- Holds the tilting camera mount of a quadcopter. Datum: the tilt axis at mid-width; x right, y forward, z up.
- Two body plates at z ±4, 37 mm wide, ending at y -9. M3 screws at (±14, -13.5), each inside a metal spacer 5 mm across and 7.7 mm long.
- Screw heads in the gap between the plates: stay ahead of y -18.5.
- Camera mount: two lugs, 21 mm apart inside and 6 mm in radius, squeezed against the bracket by an M3 bolt with 150 N. Its flat back lies 7 mm from the axis.
- Tilt: stop it at 30° up and 30° down. At full up, wires pass in a gap of 1.7 mm between the mount and the craft's top plate, a third plate whose front edge lies at y -9.5, z 26.5 to 28, so play must not close it.
- Loads: 12 N from the cameras and 0.3 N m about the axis.
- Dust and dew. 300 a year.

The bracket is one piece of sintered PA12. It is printed lying flat, so that the cameras' weight bends it along its layers and not across them.

An 8 mm thick tongue fills the gap between the plates and ends at y -18, clear of the screw heads. Two 5.3 mm holes take the spacers.

In front stands a knuckle 21 mm wide and 15 mm high. Its sides are the friction faces for the lugs; 0.6 mm chamfers spread the lugs as they go on. The bolt hole is 3.4 mm.

A sloping flat low on the knuckle stops the mount at 30° down. The upper stop is a horn, 10 mm wide, that reaches 21 mm above the axis. It meets the mount about 20 mm from the axis, so play at the bolt changes the angle little and the wires keep their gap. Holding 0.3 N m there takes only 15 N.

The part in OpenSCAD (millimetres):

```openscad
// Nose bracket. A tongue between the plates, and a knuckle whose lower flat and horn stop the cradle. The horn meets it 20 from the pivot,
// so that the pivot's play cannot close the gap at the top plate in which the FPV camera's lead lies. Origin: the pivot

$fn = 96;
eps = 0.01;

ARM_T = 8;
M3_CLEAR = 3.2;
NOSE_Y = 54;
CAGE_HALF = 18.5;
POST_X = 14;
POST_FRONT = 49.5;
POST_D = 5;
PRINT_PLAY = 0.3;
SPACER_SEAT = POST_D + PRINT_PLAY;
PIVOT_Y = 63;
TILT_UP = 30;
TILT_DOWN = -30;
KNUCKLE_HALF = 10.5;  // nose bracket's head
KNUCKLE_H = 15;
HORN_HALF = 5;  // the upper tilt stop
HORN_H = 21;
TONGUE_REAR = 45;
LUG_LEAD_IN = 0.6;  // spreads the lugs over the knuckle
CRADLE_BACK = 7;
POSTS_FRONT = [for (side = [1, -1]) [side * POST_X, POST_FRONT]];

shoulder = NOSE_Y + PRINT_PLAY - PIVOT_Y;
half = KNUCKLE_H / 2;

function flat(angle, z) = (CRADLE_BACK - z * sin(angle)) / cos(angle);

// Corners of the +x half, and their twins.
function across_y(side) =
    concat(side, [for (i = [len(side) - 1 : -1 : 0]) [-side[i][0], side[i][1], side[i][2]]]);

// Points of the arc that rounds corner c, between its neighbours a and b.
function rounded(a, c, b) =
    let (
        r = c[2],
        heading = atan2(c[1] - a[1], c[0] - a[0]),
        turn = (atan2(b[1] - c[1], b[0] - c[0]) - heading + 360) % 360,
        back = r * tan(turn / 2),
        x = c[0] - back * cos(heading) - r * sin(heading),
        y = c[1] - back * sin(heading) + r * cos(heading),
        steps = ceil($fn * turn / 360)
    )
    r == 0 ? [[c[0], c[1]]]
           : [for (i = [0 : steps])
                 let (angle = heading - 90 + turn * i / steps)
                 [x + r * cos(angle), y + r * sin(angle)]];

// A convex polygon through counterclockwise (x, y, radius) corners, each rounded by its radius.
module outline(corners) {
    n = len(corners);
    polygon([for (i = [0 : n - 1])
        each rounded(corners[(i + n - 1) % n], corners[i], corners[(i + 1) % n])]);
}

// Extrudes a (y, z) profile to both sides of the middle.
module along_x(reach) {
    rotate([90, 0, 90])
        linear_extrude(height = 2 * reach, center = true)
            children();
}

module knuckle_profile() {
    outline([
        [shoulder, -half, 2],
        [flat(TILT_DOWN, -half), -half, 1],
        [flat(TILT_UP, 0), 0, CRADLE_BACK + 2],
        [flat(TILT_UP, half), half, 1],
        [shoulder, half, 2]
    ]);
}

module knuckle() {
    hull() {
        along_x(KNUCKLE_HALF - LUG_LEAD_IN) knuckle_profile();
        along_x(KNUCKLE_HALF) offset(delta = -LUG_LEAD_IN) knuckle_profile();
    }
}

module horn() {
    along_x(HORN_HALF)
        outline([
            [shoulder, ARM_T / 2, 0],
            [flat(TILT_UP, half - 2), half - 2, 0],
            [flat(TILT_UP, HORN_H), HORN_H, 1],
            [shoulder, HORN_H, 1]
        ]);
}

module tongue() {
    root = KNUCKLE_HALF - LUG_LEAD_IN;
    linear_extrude(height = ARM_T, center = true)
        difference() {
            union() {
                outline(across_y([
                    [CAGE_HALF, TONGUE_REAR - PIVOT_Y, 2],
                    [CAGE_HALF, shoulder, CAGE_HALF - POST_X]
                ]));
                // root, sunk into the knuckle
                translate([-root, shoulder - 1]) square([2 * root, 2]);
            }
            for (post = POSTS_FRONT)
                translate([post[0], post[1] - PIVOT_Y]) circle(SPACER_SEAT / 2);
        }
}

difference() {
    union() {
        knuckle();
        horn();
        tongue();
    }
    along_x(KNUCKLE_HALF + eps) circle(M3_CLEAR / 2 + 0.1);
}
```
